- Job: close the round opening in the side of a robot's wrist, over the end of a gear unit, against dust and water jets (IP65).
- Datum: the floor of a round recess in the wrist's aluminium cheek. The recess is 182 mm across and 12 mm deep to the cheek's outer face.
- A 124.02 mm bore goes inward from the datum. The gear unit's end stands in it 20 mm down.
- Twenty screws stand on the recess floor on a 156 mm circle, with washers 20 mm across. They must stay free for a wrench.
- Nothing may stand out past the cheek's outer face.
- Load: only knocks and cleaning. It turns with the wrist.
- It is seldom removed.
- 1,000 a year.

Little loads this cap, so the job is to seal a bore without using the space of the screws round it. I turn it from 6061-T6 bar in two chuckings and paint it, all but the skirt and the rim's underside: a coat of paint is thicker than the 0.03 mm that the joint leaves on each side. Aluminium grows with the aluminium cheek, so the joint isn't worked by heat.

A skirt of 123.96 mm goes 12 mm into the 124.02 mm bore. The 0.06 mm left is a film of retaining compound, which both holds and seals, so the cap needs no screws. The skirt ends 8 mm short of the gear unit.

The rim rests on the recess floor. It is 130 mm across; the washers leave 156 − 20 = 136, so 3 mm stays free all round. It stands 12 mm high, flush with the cheek.

The middle is only a 3 mm web. It is hollowed 18 mm deep from behind and dished 3 mm in front, which takes out weight that would do nothing.

With a plain rim the cap couldn't be taken off whole: a puller would find no grip, and about 4,000 mm² of film at 10 N/mm² would hold it with 40 kN. So the rim's front has four M6 threads, 8 mm deep in holes drilled 11 mm, on a 118 mm circle. The compound is a low-strength grade of at most 5 N/mm², which leaves 20 kN, or 5 kN for each screw of the puller. The puller stands on the heads of the twenty screws round the cap. The holes are blind, so no water passes through them. They are drilled and tapped in the chucking that turns the front, and plugged while the cap is painted.

The model, in CadQuery:

```python
"""Cheek cap. Z points out of the cheek; z = 0 is the skirt's inner end, and the recess floor lies at z = 12."""

import cadquery as cq

PLAY = 0.04  # pins and turned spigots are this much under size


def turned(profile):
    """Revolves a profile of (radius, height) about Z."""
    return cq.Workplane("XZ").polyline(profile).close().revolve(360, (0, 0, 0), (0, 1, 0))


CHEEK_CAP = [(0, 18), (54, 18), (54, 0), (61, 0), (62 - PLAY / 2, 1), (62 - PLAY / 2, 12), (65, 12), (65, 22), (63, 24), (46, 24), (43, 21), (0, 21)]
# Four blind M6 threads in the rim's front take a puller: radius of their circle, and a hole's profile from the front down
PULLER_CIRCLE_R, PULLER_THREAD = 59, [(0, -11.9), (2.5, -11), (2.5, -8), (3, -8), (3, 1), (0, 1)]

thread = turned(PULLER_THREAD).val()
threads = (
    cq.Workplane("XY", origin=(0, 0, 24))
    .polarArray(PULLER_CIRCLE_R, 0, 360, 4)
    .eachpoint(lambda loc: thread.moved(loc))
)

result = turned(CHEEK_CAP)
for hole in threads.vals():
    result = result.cut(cq.Workplane(obj=hole))
```
